We need the left front leg of a folding bookshelf. It is the edge that people brush past and take hold of to open the case.

Datum: front edge of the foot.
- The leg is as high and thick as the rest of its side frame, 965 x 18 mm, with the same R12 top.
- Four side rails meet its rear edge, 40 mm back, centred at heights 161, 484, 807 and 945. Each has two 8 x 30 dowels, 8 mm above and below centre, half in each part.
- Three steel shelf clips, 18 mm wide and 2.5 mm thick, sit on the inner face, 22 mm back. Their 3.5 x 16 screws are at heights 133, 456 and 779. Each clip has a round end 12 mm below its screw and a ledge 16 mm above.
- Each clip brings 43 N down, up to 11.5 mm out from its seat, and up to 37 N away from the leg, 24 mm above its screw.
- Indoor use, 20,000 a year.

One small screw should not carry a shelf corner in shear. So each clip sits in a housing 1 mm deep with a round lower end, and the clip's own round end stands on the wood. The bearing is 43 / (18 x 1) = 2.4 MPa along the grain, which ash takes easily. The housing is 18.4 mm wide for the 18 mm clip, so it also keeps the clip upright. It runs 36 mm, past the ledge, to leave the clip's upper bend free.

The screw resists the tipping: (37 x 36 + 43 x 11.5) / 12 = 152 N. Its 2.5 mm pilot is 15.5 mm deep and stops 2.5 mm short of the outer face.

The front edge is rounded to R12 over its full height, as hands meet it there. The same radius forms the top, so one cutter size does both. Dowel holes in the rear edge are 16 mm deep. The leg is sawn from planed strip, routed from both faces, bored and painted.

The part in CadQuery (millimetres):

```python
"""Left front stile."""

import math

import cadquery as cq

HEIGHT = 965
THICK = 18  # all timber
STILE_W, RAIL_H = 40, 37
EASE, CORNER_R, CROWN_R = 1.5, 3, 12
FIRST_TIER, TIER_PITCH = 158, 323
SIDE_RAIL_RISE = 3
TOP_RAIL_DROP = 1.5
SHELF_Z = [FIRST_TIER + i * TIER_PITCH for i in range(3)]
SIDE_RAIL_Z = [z + SIDE_RAIL_RISE for z in SHELF_Z]
TOP_RAIL_Z = HEIGHT - TOP_RAIL_DROP - RAIL_H / 2
DOWEL_D = 8
DOWEL_DEPTH = 16
DOWEL_PAIR = (-8, 8)  # from the middle of a side rail
SIDE_DOWEL_Z = [z + dz for z in SIDE_RAIL_Z + [TOP_RAIL_Z] for dz in DOWEL_PAIR]
CLIP_X = 22
CLIP_W = 18
CLIP_DROP = 16
CLIP_TAIL = 12
HOUSING_L, HOUSING_W, HOUSING_DEPTH = 36, CLIP_W + 0.4, 1  # keys the clip to the stile and bears its round end
HOUSING_UP = HOUSING_L / 2 - CLIP_TAIL
CLIP_SCREW_Z = [z - THICK / 2 - CLIP_DROP for z in SHELF_Z]
PILOT_D = 2.5
PILOT_DEPTH = 15.5


def crowned(plane, height):
    """Section of a strip standing on edge, with its top crowned."""
    shoulder = height - CROWN_R + math.sqrt(CROWN_R**2 - (THICK / 2) ** 2)
    return (
        cq.Workplane(plane)
        .moveTo(-THICK / 2, 0)
        .lineTo(THICK / 2, 0)
        .lineTo(THICK / 2, shoulder)
        .threePointArc((0, height), (-THICK / 2, shoulder))
        .close()
    )


def stile_blank():
    """A stile with a crowned top and outer edge; origin at the front of the foot."""
    plan = cq.Plane(origin=(STILE_W, 0, 0), xDir=(0, 1, 0), normal=(0, 0, 1))
    outline = (
        cq.Workplane("XY")
        .box(STILE_W, 2 * THICK, HEIGHT, centered=(False, True, False))
        .edges("|Y and >Z")
        .fillet(CORNER_R)
    )
    return (
        crowned(plan, STILE_W)
        .extrude(HEIGHT)
        .edges("|Z and >X")
        .fillet(EASE)
        .intersect(outline)
        .intersect(crowned("YZ", HEIGHT).extrude(STILE_W))
    )


inner_face = cq.Workplane("XZ", origin=(0, -THICK / 2, 0))
back_edge = cq.Workplane("YZ", origin=(STILE_W, 0, 0))

stile = (
    stile_blank()
    .copyWorkplane(inner_face)
    .pushPoints([(CLIP_X, z + HOUSING_UP) for z in CLIP_SCREW_Z])
    .slot2D(HOUSING_L, HOUSING_W, 90)
    .cutBlind(-HOUSING_DEPTH)
    .copyWorkplane(inner_face)
    .pushPoints([(CLIP_X, z) for z in CLIP_SCREW_Z])
    .hole(PILOT_D, PILOT_DEPTH)
    .copyWorkplane(back_edge)
    .pushPoints([(0, z) for z in SIDE_DOWEL_Z])
    .hole(DOWEL_D, DOWEL_DEPTH)
)

result = stile
```
